This piece joins a toy drone's propeller to its steel shaft. Heights are from the seat's foot, on the rotor axis.

- Shaft: 1.96 mm, its last 3 mm knurled, ending 4 mm above the foot. The seat must pull off again for repairs.
- Below: a fixed 4 mm bearing flange, 0.2 mm under the foot.
- Propeller hub: a socket 4.05 mm wide at its mouth, 0.4 mm up, narrowing 0.6° a side. It has a flat 1.53 mm from the axis from 8.3 mm up, and rests on the seat at 12.8 mm.
- Propeller screw: 1.4 x 5 mm thread-forming, from above through a 1.2 mm floor. It should carry no torque and not shake loose.
- Load: 6.4 mN m and 0.53 N upward at 5,600 rpm; at rest, a 5 N sideways push on the hub, 16.7 mm up.

Nylon (PA6) is tough, grips a knurl, and holds a thread-forming screw tightly enough to lock it. The piece is moulded in one pull, with the shaft's hole in the core and the screw's in the cavity.

It is a spindle 3.9 mm across at the foot and 12.8 mm high, tapered like the socket. Over the top 5 mm a flat, 1.45 mm from the axis at its lower end, takes the torque. With a half width of 1.2 mm, 6.4 mN m makes only about 5 N at its edge, and the screw merely holds the propeller down.

The shaft's hole is 1.87 mm where the knurl bites and 1.94 mm below that, a light fit which guides the plain shaft. About 1 mm of nylon surrounds it. The side push bends it by 5 x 12.7 = 64 N mm where the shaft ends, about 12 MPa, which nylon bears easily. From the top, a 4.8 mm deep pilot hole gives the screw 3.8 mm of thread.

CAD program (CadQuery, mm):

```python
"""Propeller seat. Its flat drives the propeller, so the screw carries no torque; the nylon grips the screw's thread and locks it."""

import math
import cadquery as cq

WALL = 0.9
PIN_DRAFT = 0.6  # bosses, ribs and cores
PILOT_D = 1.1
PILOT_DEPTH = 4.8
PRESS, BITE, BORE_LEAD = 0.04, 0.09, 0.3  # on the diameter: of a plain fit, and of knurls
TUBE_TOP_Z = 84.6
BUSH_BORE = 2
BUSH_FLANGE_T = 0.4
RUNNING_PLAY = 0.04
END_PLAY = 0.2
SHAFT_D, SHAFT_Z, SHAFT_L = BUSH_BORE - RUNNING_PLAY, 61.2, 28
SHAFT_KNURL_L = 3
SHAFT_STOP_D = 1.2
SHAFT_HOLE_D = SHAFT_D - BITE
SEAT_Z = TUBE_TOP_Z + BUSH_FLANGE_T + END_PLAY
SEAT_D = 3.9
SEAT_TOP_Z = 98
SEAT_FLAT = 1.45
SEAT_FLAT_L = 5


def tan(degrees):
    return math.tan(math.radians(degrees))


def post(d, z0, z1, draft=PIN_DRAFT):
    """A round boss or core pin, d across at z0, that narrows toward z1 (or widens, with a negative draft)."""
    high = abs(z1 - z0)
    return cq.Solid.makeCone(d / 2, d / 2 - high * tan(draft), high, cq.Vector(0, 0, z0), cq.Vector(0, 0, z1 - z0))


def pilot(z, way):
    """The cored hole in which a screw forms its thread, from z up (1) or down (-1)."""
    return post(PILOT_D + 0.05, z, z + way * PILOT_DEPTH)


def flatted(d, z0, z1, flat, flat_z):
    """A drafted spindle with a flat above flat_z."""
    high = z1 + 1 - flat_z
    more = 2 * high * tan(PIN_DRAFT)
    beyond = (
        cq.Workplane("XY", origin=(0, flat + d / 2, flat_z))
        .rect(2 * d, d)
        .workplane(offset=high)
        .rect(2 * d + more, d + more)
        .loft(ruled=True)
    )
    return cq.Workplane(obj=post(d, z0, z1)).cut(beyond)


def shaft_hole(depth):
    """The hole, from z = 0 up to depth, into which a knurled end of the rotor shaft is pressed. Its mouth is a light fit on the journal."""
    mouth = cq.Workplane("XY").circle((SHAFT_D - PRESS / 2) / 2).extrude(depth - SHAFT_KNURL_L)
    return cq.Workplane("XY").circle(SHAFT_HOLE_D / 2).extrude(depth).union(mouth)


top, grip = SEAT_TOP_Z - SEAT_Z, SHAFT_Z + SHAFT_L - SEAT_Z
result = (
    flatted(SEAT_D, 0, top, SEAT_FLAT, top - SEAT_FLAT_L)
    .cut(shaft_hole(grip))
    .cut(post(SHAFT_HOLE_D + 0.5, 0, BORE_LEAD, 45))
    .cut(pilot(top, -1))
    .cut(post(SHAFT_STOP_D, grip, top - PILOT_DEPTH - WALL))
)
```
